A welding robot's 9 m floor track has a cable chain between its beams. Over part of the track the chain's upper run slides in a guide, and this part carries that guide. Datum: the tops of the bed's cross members, and the end where the chain's trough begins.

1. It rests on four cross members, each 100 mm wide, with centres 270, 1,270, 2,270 and 3,270 mm from the trough.
2. It holds the guide's flat underside 55 mm above them. The guide is 170 mm wide and 3,310 mm long, and starts at the trough.
3. Five leads, up to 18 mm thick, rise from the floor beside the nearest cross member and run lengthwise to the trough, centred 33 mm above the cross members. A sixth, for earth, starts from a stud inside this part.
4. Chain and leads weigh about 5 kg/m.
5. All neighbours are mild steel and are painted with it.
6. 120 a year.

The part is a long spacer with a tunnel under it, so a channel laid open side down does both jobs. No stock channel measures 170 x 55 x 4 mm, so it is folded from 4 mm S235 sheet, which welds to its neighbours and needs no other work. Its corners, drawn square, come out rounded, and the welds to the guide lie in the grooves that this leaves.

The section is 170 wide, 55 high and 4 thick. The height is the guide's level. The width matches the guide, so the two webs lie back to back and can be welded along both edges.

Inside, 51 mm is clear under the web. An 18 mm lead centred at 33 mm reaches 42 mm, which leaves 9 mm above it. The open underside lets the leads rise from the floor between cross members without a cut-out.

The load is slight: 5 kg/m over gaps of 900 mm. The 4 mm wall is there for welding and handling rather than strength. The length is 3,310 mm, flush with the guide.

The model, in FreeCAD:

```python
"""Glide channel, drawn upside down: its web lies on z = 0 and its open side looks up. x runs along it toward the trough, from the end that is further away."""

import FreeCAD as App
import Part
from FreeCAD import Vector

TROUGH, TROUGH_X = (170, 120, 4), (4660, 9560)  # the chain's channel, twice as high as a link, runs on past the far end
GLIDE_X = (1350, TROUGH_X[0])
GLIDE_H = 55


def channel(start, end, h=TROUGH[1]):
    w, _, t = TROUGH
    outside = Part.makeBox(end - start, w, h, Vector(0, -w / 2, 0))
    inside = Part.makeBox(end - start, w - 2 * t, h - t, Vector(0, t - w / 2, t))
    return outside.cut(inside)


glide = channel(*GLIDE_X, GLIDE_H)

result = glide
Part.show(result)
```
